An operator steers a hanging vacuum lifter by a U-shaped handle with a button box in the middle of its grip. This is the right half of the U. It lies level; x counts from the lifter's middle, y from the centre of its upright lifting plate, with the operator toward -y.

- Rear end: over a spigot 27.7 in diameter and 20 long, at x = 310, with its shoulder at y = -36. Welded there.
- Front end: square against the button box at x = 89, y = -1013, round a cable opening of 26.
- A cable of 6 mm runs inside from the box and leaves downward at y = -170, through a grommet for a 16 mm hole.
- A cabinet hood 475 wide, centred, is pulled forward between the two halves as far as y = -670.
- Force: half of a 300 N push, up or down, at the grip.
- One per lifter, 100 a year.

The spigot sets the bore at 28. A 3 mm wall makes it 34 outside, which a hand still closes round. One bend of 90° joins the two ends.

With a centreline radius of 135 the straights are 842 and 86 long. The long one keeps its inner side at x = 293, so the hood passes with 55 to spare, and the bend begins only at y = -878. The wide bend also lets the cable be pushed through.

At the spigot's shoulder the bending is 150 N × 977 mm = 147 N·m, or 70 MPa over 2080 mm³. The cable hole is the weaker place. It is 16 wide in the lower wall, so drops and dirt stay out, but it cuts the stressed side. There 126 N·m give about 105 MPa at its edge, before the local peak. That is why the tube is S355.

CAD program (FreeCAD, mm):

```python
"""Right handle tube."""

import FreeCAD as App
import Part
from FreeCAD import Vector

BAIL_T = 20
HANDLE_D = 34
HANDLE_WALL = 3
HANDLE_X = 310
HANDLE_Y = -1013
HANDLE_R = 135
COLLAR_L = 26
HANDLE_HOLE = 16
HANDLE_HOLE_Y = -170
POD_L = 172
POD_END_T = 3
HANDLE_REACH, HANDLE_GRIP = -HANDLE_Y - HANDLE_R - BAIL_T / 2 - COLLAR_L, HANDLE_X - HANDLE_R - POD_L / 2 - POD_END_T  # the tube's two straights


def handle_rod(d):
    """From the collar forward and round to the pod."""
    centre = Vector(HANDLE_X - HANDLE_R, HANDLE_Y + HANDLE_R, 0)
    before = Vector(HANDLE_X, centre.y, 0)
    after = Vector(centre.x, HANDLE_Y, 0)
    reach = Part.makeCylinder(d / 2, HANDLE_REACH, before, Vector(0, 1, 0))
    section = Part.Face(Part.Wire(Part.makeCircle(d / 2, before, Vector(0, -1, 0))))
    bend = section.revolve(centre, Vector(0, 0, -1), 90)
    grip = Part.makeCylinder(d / 2, HANDLE_GRIP, after, Vector(-1, 0, 0))
    return reach.fuse(bend).fuse(grip).removeSplitter()


tube = handle_rod(HANDLE_D).cut(handle_rod(HANDLE_D - 2 * HANDLE_WALL))
tube = tube.cut(Part.makeCylinder(HANDLE_HOLE / 2, HANDLE_D, Vector(HANDLE_X, HANDLE_HOLE_Y, -HANDLE_D)))  # the buttons' cable leaves here

result = tube
Part.show(result)
```
